Above the sloping desk of a robot's control console, this part holds the touch panel and closes the top. Sizes are from the cabinet's upper front edge and its middle. The side sheets stand 267 mm to either side and are welded to this part, and the cabinet is 160 mm deep. The desk rises at 30° and meets the front 473 mm down; its edge is cut square and stops 0.4 mm short. The touch panel's centre is 230 mm down; its bezel is 440 × 370 mm, its body 380 × 310, and its four M5 threads are 412 × 342 mm apart, facing the inside. It weighs about 5.7 kg. A removable rear cover is held here by two 4.2 mm tapping screws 18 mm below the top, 200 mm either side. While those are out, it hangs from the roof at two points 142 mm back, also at ±200. Dusty hall; 12 a year.

Front, roof and the upper rear edge can be one sheet, which leaves no seam on top for dust. It is 2 mm DC01, laser-cut and bent twice, and is powder coated once the side sheets are welded on. The width is 534 mm, between the side sheets.

The front runs 10 mm lower than the desk's edge, and so backs the joint. It doesn't close it: the desk's square edge leaves a slit, 0.4 mm wide at the bottom and 1.4 mm at the top. A bead of sealant must fill it along the whole width after coating, or dust gets in. Its cut-out is 383 × 313 mm, 3 mm more than the panel's body. The bezel covers the edge by 28.5 mm all round. Four 5.5 mm holes let the panel be screwed from inside, out of reach from the front.

Behind the roof, the sheet turns down about 30 mm. This lip stiffens the edge and has two 3.3 mm pilot holes for the cover's screws. Two 5 mm holes in the roof take self-clinching M5 studs, on which the cover hangs.

The model, in build123d:

```python
"""Console front. z is the height above the floor: the cabinet's upper front edge is y = 0, z = 1400, and y runs to the back."""

import math
from build123d import *

UP = (0, 0, 1)
DOWN = (0, 0, -1)
RIGHT = (1, 0, 0)
BACK = (0, 1, 0)
FRONT = (0, -1, 0)
UNDER_TOP = (Align.CENTER, Align.CENTER, Align.MAX)
CLEAR = {3: 3.4, 5: 5.5, 6: 6.6, 8: 9, 10: 11, 12: 13.5, 16: 17.5, 20: 22}  # clearance holes, ISO 273 medium
STUD = (5, 12)  # self-clinching, in the roof: thread and length
TAPPING_PILOT = 3.3


def grid(across, along, x=0, y=0):
    """The four corners of a rectangular hole pattern."""
    return [(x + i * across / 2, y + j * along / 2) for i in (-1, 1) for j in (-1, 1)]


def row(count, pitch):
    """Evenly spaced places about zero."""
    return [(k - (count - 1) / 2) * pitch for k in range(count)]


CONSOLE_W = 534
CONSOLE_T = 2
CONSOLE_LIP = 30
CONSOLE_BOTTOM, CONSOLE_TOP, CONSOLE_BACK = 680, 1400, 160
DESK_FRONT, DESK_EDGE, DESK_SLOPE = -220, 800, 30
DESK_TOP = DESK_EDGE - DESK_FRONT * math.tan(math.radians(DESK_SLOPE))
TOUCH_Z = 1170
TOUCH_BODY = (380, 310, 60)
TOUCH_SCREWS = grid(412, 342)
COVER_SCREWS = grid(400, CONSOLE_TOP - CONSOLE_BOTTOM - 36)
COVER_STUDS = [(x, CONSOLE_BACK - 18) for x in row(2, 400)]


def spot(x, y, z, up=UP, right=None):
    """A place whose z points along up; its y is upright unless right says otherwise."""
    right = right or (RIGHT if up in (UP, DOWN) else Vector(UP).cross(Vector(up)))
    return Plane((x, y, z), right, up).location


def folded(points, t, radius, plane):
    """Sheet of thickness t, folded along a centre line, with that inside radius at each bend."""
    line = [Vector(p) for p in points]
    normals = [Vector(0, 0, 1).cross(b - a).normalized() for a, b in zip(line, line[1:])]
    mitres = [normals[0], *((a + b) / (1 + a.dot(b)) for a, b in zip(normals, normals[1:])), normals[-1]]
    sides = {s: [p + m * s * t / 2 for p, m in zip(line, mitres)] for s in (1, -1)}
    with BuildSketch(plane) as shape:
        Polygon(*[(p.X, p.Y) for p in sides[-1] + sides[1][::-1]], align=None)
        for k, (a, b) in enumerate(zip(normals, normals[1:]), 1):
            inner = 1 if a.cross(b).Z > 0 else -1
            for side, r in ((inner, radius), (-inner, radius + t)):
                fillet(min(shape.vertices(), key=lambda v: (Vector(v) - sides[side][k]).length), r)
    return shape.sketch


def drill(face, spots, d, depth):
    """Holes down from a face."""
    with Locations([face * Pos(*p) for p in spots]):
        Cylinder(d / 2, depth, align=UNDER_TOP, mode=Mode.SUBTRACT)


COVER_FACE = spot(0, CONSOLE_BACK, (CONSOLE_TOP + CONSOLE_BOTTOM) / 2, BACK)
TOUCH_FACE = spot(0, 0, TOUCH_Z, FRONT)

half, top = CONSOLE_T / 2, CONSOLE_TOP - CONSOLE_T / 2
with BuildPart() as part:
    extrude(folded([(half, DESK_TOP - 10), (half, top), (CONSOLE_BACK - half, top), (CONSOLE_BACK - half, top - CONSOLE_LIP)], CONSOLE_T, CONSOLE_T, Plane.YZ), CONSOLE_W / 2, both=True)
    with BuildSketch(Plane(TOUCH_FACE)):
        RectangleRounded(TOUCH_BODY[0] + 3, TOUCH_BODY[1] + 3, 2)
    extrude(amount=-CONSOLE_T, mode=Mode.SUBTRACT)
    drill(TOUCH_FACE, TOUCH_SCREWS, CLEAR[5], CONSOLE_T)
    drill(COVER_FACE, [p for p in COVER_SCREWS if p[1] > 0], TAPPING_PILOT, CONSOLE_T)
    drill(Pos(Z=CONSOLE_TOP), COVER_STUDS, STUD[0], CONSOLE_T)

result = part.part
```
